A screen frame hinged at its front is lifted at the rear by an electric cylinder, and this lug joins the two. It stands on a cross bar 40 mm deep and 50 mm high. Take the bar's top and the cylinder's vertical axis as datum. The rod's eye has a flat side 7 mm from the axis; from it a 10 mm pin sticks out sideways, 18 mm above the bar, with 12.5 mm of free length before its head. Above the eye, from 33 mm over the bar, the rod is round and 20 mm thick. The hinge lies 1,165 mm in front of the pin and 64 mm below it. The rod rises 25 mm in a straight line, and the cylinder's body is then 34 mm above the bar. The cylinder pulls with 650 N, at most 1,900 N. Make 30 a year.

The rod moves straight while the frame swings on an arc. Over 25 mm, or 1.23 degrees, the pin's place on the frame shifts 1165 x (1 - cos 1.23°) + 64 x sin 1.23° = 1.6 mm. A round hole would bend the rod. I cut a slot 16 mm long and 10.1 mm high, which leaves 2.9 mm either way and only 0.1 mm of lift play.

The lug is milled from mild steel and nickel-plated. It is 12 mm thick, which fits on the pin with 0.5 mm to spare, and 31 mm high, so it stays 2 mm under the thick part of the rod, and 3 mm under the cylinder at full lift. That leaves 8 mm above the slot. As a short clamped beam this carries the 1,900 N at about 30 MPa.

Two M6 threads in the base, 26 mm apart, take screws from below, through the bar. They lie outside the slot, in the lug's middle plane.

The model, in FreeCAD:

```python
"""Peel lug."""

import math
import FreeCAD as App
import Part
from FreeCAD import Vector

PITCH = {3: 0.5, 4: 0.7, 5: 0.8, 6: 1, 8: 1.25, 10: 1.5, 12: 1.75, 16: 2, 20: 2.5}
TAP_DRILL = {3: 2.5, 4: 3.3, 5: 4.2, 6: 5, 8: 6.8, 10: 8.5, 12: 10.2, 16: 14, 20: 17.5}
POINT = math.tan(math.radians(31)) / 2  # length of a drill's point, in diameters


def both(size, middle=0):
    return (middle - size, middle + size)


LUG_T = 12
MASTER_Z = 1016
PEEL_BAR_H = 50
PEEL_PIN_Z = 1034
PEEL_LUG_X = 7.2
PEEL_LUG_SCREWS = [Vector(PEEL_LUG_X + LUG_T / 2, y, -PEEL_BAR_H) for y in both(13)]


def slot(x, z, length, width, depth):
    """A slot along y, centred on (x, 0, z) and extruded along x."""
    r = width / 2
    c = length / 2 - r
    edges = [
        Part.LineSegment(Vector(x, -c, z - r), Vector(x, c, z - r)).toShape(),
        Part.Arc(Vector(x, c, z - r), Vector(x, c + r, z), Vector(x, c, z + r)).toShape(),
        Part.LineSegment(Vector(x, c, z + r), Vector(x, -c, z + r)).toShape(),
        Part.Arc(Vector(x, -c, z + r), Vector(x, -c - r, z), Vector(x, -c, z - r)).toShape(),
    ]
    return Part.Face(Part.Wire(edges)).extrude(Vector(depth, 0, 0))


def tap(part, d, length, places):
    """Tapped holes: two pitches past the screw, drilled two more. Each place is the seat of a head, with the shank along +z."""
    pitch, core = PITCH[d], TAP_DRILL[d]
    thread, drilled = length + 2 * pitch, length + 4 * pitch
    for place in places:
        part = part.cut(Part.makeCylinder(d / 2, thread, place))
        part = part.cut(Part.makeCylinder(core / 2, drilled, place))
        part = part.cut(Part.makeCone(core / 2, 0, POINT * core, place + Vector(0, 0, drilled)))
    return part


def make_peel_lug():
    part = Part.makeBox(LUG_T, 40, 31, Vector(PEEL_LUG_X, -20, 0))
    corners = [e for e in part.Edges if e.CenterOfMass.z > 30.99 and abs(e.CenterOfMass.y) > 19.99]
    part = part.makeFillet(8, corners)
    part = part.cut(slot(PEEL_LUG_X, PEEL_PIN_Z - MASTER_Z, 16, 10.1, LUG_T))
    return tap(part, 6, 60, PEEL_LUG_SCREWS)


result = make_peel_lug()
Part.show(result)
```
